Requirements for the lid of a ball caster under a robot car, 3,000 a year. Heights are from the centre of its 12 mm steel ball.

- It fills the gap between the cup's rim at 7.7 and the circuit board at 8.9.
- The cup is 16.3 across with two ears, 22 over both and 5.5 wide. Two 2 mm screws pass through at 16.5 apart.
- The cup's bore is 12.5 across at the rim. Four round pockets 3.1 across open into it, at 45° to the screw line, and from each a slot 2.6 wide runs to the outside. In each pocket lies a 3 mm guide ball whose top is at 4.65, and which must stay free but not climb out.
- The lid takes the nose's weight: 0.8 N rolling, and up to 21 N when a card is plugged in above.
- Four more 3 mm steel balls and grease may be used. The large ball must roll, not drag.

If the ball rubbed on a plain lid it would drag, so four greased 3 mm balls carry it, in seats under the lid. They touch it at 55° above the horizontal, steep enough to carry weight without wedging: 0.8 / (4 × sin 55°) = 0.24 N each when rolling. The seats' radius is 1.6 mm against the balls' 1.5, so each ball touches its seat opposite the large one.

The seats lie in a cross 1.9 mm deep that fits the bore and centres the lid. Its middle is hollowed to leave 0.35 mm over the large ball. At 21 N each ball takes 6.4 N. Should the seats wear or dent that far, the cross takes the rest.

Four legs, 2.35 mm wide, fill the slots and stop 0.2 mm above the guide balls. The plate is 1.2 mm thick and follows the cup and its ears. I mould it in acetal for low friction, with slight draft on the cross and legs.

CAD program (CadQuery, mm):

```python
"""Caster lid. The cross under it centres it in the cup and cradles the load balls. Its legs fill the windows above the other small balls, which only guide the large one.
z = 0 is the plate's underside, 7.7 above the large ball's centre, and +z is up. The named heights (BOARD_Z, CUP_TOP and the like) are from the floor, 6 below that centre."""

import math
import cadquery as cq

DRAFT = 1
WHEEL_D = 43
AXLE_Z = WHEEL_D / 2
MOTOR_H = 10
BOARD_T = 1.6
BOARD_TOP = AXLE_Z - MOTOR_H / 2
BOARD_Z = BOARD_TOP - BOARD_T
M2_HOLE = 2.2
CASTER_D = 16.3
CASTER_W = 22
CASTER_SCREWS = 16.5
CASTER_BLEND = 1  # from the cup into its ears
BALL_D, SMALL_BALL_D, SMALL_BALL_RISE, BALL_PLAY, WINDOW_W = 12, 3, 24, 0.2, 2.6
LID_T = 1.2
POCKET_PLAY = 0.1
LOAD_BALL_RISE, CRADLE_W, CRADLE_H = 55, 5.2, 1.9  # four more small balls in a cross under the lid carry the nose
REST_LIFT = 0.1
BUFFER_GAP = 0.35  # over the large ball; the cross bears on it only if the seats wear or dent that far
BALL_CENTRES = (BALL_D + SMALL_BALL_D) / 2
SMALL_BALL_Z = BALL_D / 2 + BALL_CENTRES * math.sin(math.radians(SMALL_BALL_RISE))
GUIDE_BALL_Z = SMALL_BALL_Z + REST_LIFT
CUP_TOP = BOARD_Z - LID_T


def caster_outline():
    """The cup's round and its two ears, with the blends that run into the cup's wall."""
    r, ear_x, ear_r = CASTER_D / 2, CASTER_SCREWS / 2, (CASTER_W - CASTER_SCREWS) / 2
    # the blend's centre, its end on the round and its middle
    reach = r - CASTER_BLEND / 3 + CASTER_BLEND
    by = ear_r + CASTER_BLEND
    bx = math.sqrt(reach**2 - by**2)
    angle = math.atan2(by, bx) - math.acos((r**2 + reach**2 - CASTER_BLEND**2) / (2 * r * reach))
    cx, cy = r * math.cos(angle), r * math.sin(angle)
    middle = (math.atan2(cy - by, cx - bx) - math.pi / 2) / 2
    mx, my = bx + CASTER_BLEND * math.cos(middle), by + CASTER_BLEND * math.sin(middle)
    return (
        cq.Workplane("XY")
        .moveTo(cx, cy)
        .threePointArc((0, r), (-cx, cy))
        .threePointArc((-mx, my), (-bx, ear_r))
        .lineTo(-ear_x, ear_r)
        .threePointArc((-CASTER_W / 2, 0), (-ear_x, -ear_r))
        .lineTo(-bx, -ear_r)
        .threePointArc((-mx, -my), (-cx, -cy))
        .threePointArc((0, -r), (cx, -cy))
        .threePointArc((mx, -my), (bx, -ear_r))
        .lineTo(ear_x, -ear_r)
        .threePointArc((CASTER_W / 2, 0), (ear_x, ear_r))
        .lineTo(bx, ear_r)
        .threePointArc((mx, my), (cx, cy))
        .close()
    )


def drafted_bar(width, height):
    """A bar along x under the plate, with drafted sides."""
    foot = width / 2 - height * slope
    return (
        cq.Workplane("YZ", origin=(-CASTER_D / 2, 0, 0))
        .polyline([(-width / 2, 0), (width / 2, 0), (foot, -height), (-foot, -height)])
        .close()
        .extrude(CASTER_D)
    )


slope = math.tan(math.radians(DRAFT / 2))
rise, leg_w = math.radians(LOAD_BALL_RISE), WINDOW_W - 0.25
seat_r, seat_at = SMALL_BALL_D / 2 + POCKET_PLAY, BALL_CENTRES - POCKET_PLAY
leg_h = CUP_TOP - (GUIDE_BALL_Z + SMALL_BALL_D / 2 + BALL_PLAY)
leg_out = CASTER_D / 2 - 0.15
leg_in = leg_out - 1.7
cradle_r = BALL_D / 2 + BALL_PLAY - POCKET_PLAY / 2

plate = (
    caster_outline()
    .pushPoints([(-CASTER_SCREWS / 2, 0), (CASTER_SCREWS / 2, 0)])
    .circle(M2_HOLE / 2)
    .extrude(LID_T)
)

# two opposite legs and the web between them
legs = (
    cq.Workplane("XZ", origin=(0, CRADLE_W / 2, 0))
    .polyline(
        [
            (-leg_out, 0),
            (-leg_out + leg_h * slope, -leg_h),
            (-leg_in - leg_h * slope, -leg_h),
            (-leg_in - CRADLE_H * slope, -CRADLE_H),
            (leg_in + CRADLE_H * slope, -CRADLE_H),
            (leg_in + leg_h * slope, -leg_h),
            (leg_out - leg_h * slope, -leg_h),
            (leg_out, 0),
        ]
    )
    .close()
    .extrude(CRADLE_W)
    .intersect(drafted_bar(leg_w, leg_h))
)

cradle_round = (
    cq.Workplane("YZ")
    .polyline([(0, 0), (cradle_r, 0), (cradle_r - CRADLE_H * slope, -CRADLE_H), (0, -CRADLE_H)])
    .close()
    .revolve(360, (0, 0, 0), (0, 1, 0))
)
arm = drafted_bar(CRADLE_W, CRADLE_H).intersect(cradle_round).union(legs)

ball = cq.Workplane("XZ", origin=(0, 0, BALL_D / 2 - CUP_TOP)).sphere(BALL_D / 2 + BUFFER_GAP)

# a seat, which its ball touches opposite the large one
seat = (
    cq.Workplane("XZ", origin=(0, 0, BALL_D / 2 + seat_at * math.sin(rise) - CUP_TOP))
    .moveTo(0, -CRADLE_H)
    .lineTo(seat_r, -CRADLE_H)
    .lineTo(seat_r, 0)
    .threePointArc((seat_r * math.sqrt(0.5), seat_r * math.sqrt(0.5)), (0, seat_r))
    .close()
    .revolve(360, (0, 0, 0), (0, 1, 0))
    .translate((seat_at * math.cos(rise), 0, 0))
)

lid = plate
for angle in (45, 135):
    lid = lid.union(arm.rotate((0, 0, 0), (0, 0, 1), angle))
lid = lid.cut(ball)
for angle in (45, 135, 225, 315):
    lid = lid.cut(seat.rotate((0, 0, 0), (0, 0, 1), angle))

result = lid
```
